Toy robot, four driven wheels, so 400,000 tyres a year. They have to grip tables and hard floors without leaving marks.

The rim is 23 mm across and 5.5 mm wide. Round its middle runs a ridge 0.6 mm high, 2 mm wide at the foot and 0.8 mm at the crown. The wheel's axis must end up 14 mm above the floor.

The robot weighs up to 1 kg, of which each of these wheels carries about 1.5 N. The drive can push with up to 2 N a wheel, and it does no harm if the tyre slips on the floor at that point. The tyre must not creep round the rim or walk off sideways when the robot spins on the spot.

It is fitted by hand in seconds, without glue, and the repair desk must be able to change it the same way.

Axle height sets the outside at 28 mm as moulded. On the rim it grows by a few tenths, which lifts the axle by some 0.2 mm. Everything else is about staying on the rim without glue.

The bore is 22.4 mm, so it stretches by 0.6 / 22.4, almost 3 %, over the 23 mm rim and grips it all round. A groove in the bore takes the rim's ridge, which stops the tyre from walking off sideways in a spin. The stretch is small enough for fitting by hand.

TPE gives the grip and runs on ordinary injection machines with a short cycle and no curing, which counts at 400,000 a year. It is soft enough to be stripped off the core over its own groove, so the mould needs no slides.

The tread is 5.5 mm wide like the rim and about 2.8 mm thick. Its edges are rounded by 0.5 mm, and the outside tapers by 0.06 mm for release. At a friction of 0.8 a tyre holds 1.2 N before it slips. Marking of floors is to be tested.

The part in CadQuery (millimetres):

```python
"""Tyre."""

import cadquery as cq

TYRE_D = 28
RIM_D = 23
TREAD = 5.5
RIDGE = 0.6


def ridged(r):
    """The wheel's rim, whose ridge keeps the tyre on."""
    return [
        (r - 0.03, 0),
        (r, TREAD / 2 - 1),
        (r + RIDGE, TREAD / 2 - 0.4),
        (r + RIDGE - 0.02, TREAD / 2 + 0.4),
        (r, TREAD / 2 + 1),
        (r - 0.03, TREAD),
    ]


tyre = (
    cq.Workplane("XZ")
    .polyline([(TYRE_D / 2, 0), (TYRE_D / 2 - 0.06, TREAD), *ridged(RIM_D / 2 - 0.3)[::-1]])  # stretches 3 % over the rim
    .close()
    .revolve(360, (0, 0, 0), (0, 1, 0))
)
tyre = tyre.edges("<Z or >Z").filter(lambda e: e.radius() > RIM_D / 2).fillet(0.5)
tyre = tyre.edges("<Z or >Z").filter(lambda e: e.radius() < RIM_D / 2).fillet(0.4)

result = tyre
```
